To trim a chiller's cooling, a solenoid valve lets hot gas past the condenser, and this pipe feeds it from a tee in the discharge line. All axes lie at one level: from the tee's centre, its 10 mm branch socket ends at 22 mm, and the valve's inlet socket faces back along a line 85 mm out, square to the branch, with its mouth 138 mm along; both sockets are 10 mm deep. The valve weighs 0.54 kg, has its middle 50 mm beyond its mouth and hangs in its pipes alone, the gas reaches 32 bar and an estimated 90 °C, and 400 pipes are used each year.

One square corner joins the two sockets, so the pipe has a single 90° bend and lies flat. It is copper, 10 × 1 mm, bent at a radius of 20 mm and brazed in at both ends.

That radius leaves 53 mm straight toward the tee and 128 mm toward the valve. Each end has 10 mm in its socket and enough bare tube beyond it for the torch.

The pipe also helps to carry the valve. Even if it held the valve alone, 5.3 N × 188 mm on a section of 58 mm³ would make 17 MPa in bending. The gas adds 3.2 × 4.5 / 1 = 14 MPa round the wall. Both are low for copper softened by brazing, so I give the valve no bracket of its own; jolts and vibration are to be tested.

The part in build123d (millimetres):

```python
"""Bypass inlet pipe."""

from build123d import *

CUT = Mode.SUBTRACT
SOCKET = 10
BYPASS_D = 10
PIPE_WALL = 1
PIPE_BEND = 2
RUN_X = -277
RUN_Z = 727
TEE_Y = -218
TEE_GAP = 12
BYPASS_X = -192
SOLENOID_Y = -30
SOLENOID_L = 100
BYPASS_INLET = [(RUN_X + TEE_GAP, TEE_Y, RUN_Z), (BYPASS_X, TEE_Y, RUN_Z), (BYPASS_X, SOLENOID_Y - SOLENOID_L / 2 + SOCKET, RUN_Z)]


def circles(d, spots=((0, 0),), bore=0):
    with BuildSketch() as sketch:
        with Locations(*[s[:2] for s in spots]):
            Circle(d / 2)
            if bore:
                Circle(bore / 2, mode=CUT)
    return sketch.sketch


def tube(route, d, bore, bend=0, short=(0, 0)):
    """A tube along a route, about the route's first point; short: what it leaves free at each end."""
    points = [Vector(p) - Vector(route[0]) for p in route]
    first, last = (points[1] - points[0]).normalized(), (points[-2] - points[-1]).normalized()
    points = [points[0] + first * short[0], *points[1:-1], points[-1] + last * short[1]]
    with BuildPart() as p:
        with BuildLine() as path:
            FilletPolyline(*points, radius=bend) if bend else Line(*points)
        sweep(Plane(points[0], z_dir=first) * circles(d, bore=bore), path.wire())
    return p.part


route = BYPASS_INLET
d = BYPASS_D

result = tube(route, d, d - 2 * PIPE_WALL, PIPE_BEND * d * (len(route) > 2))
```
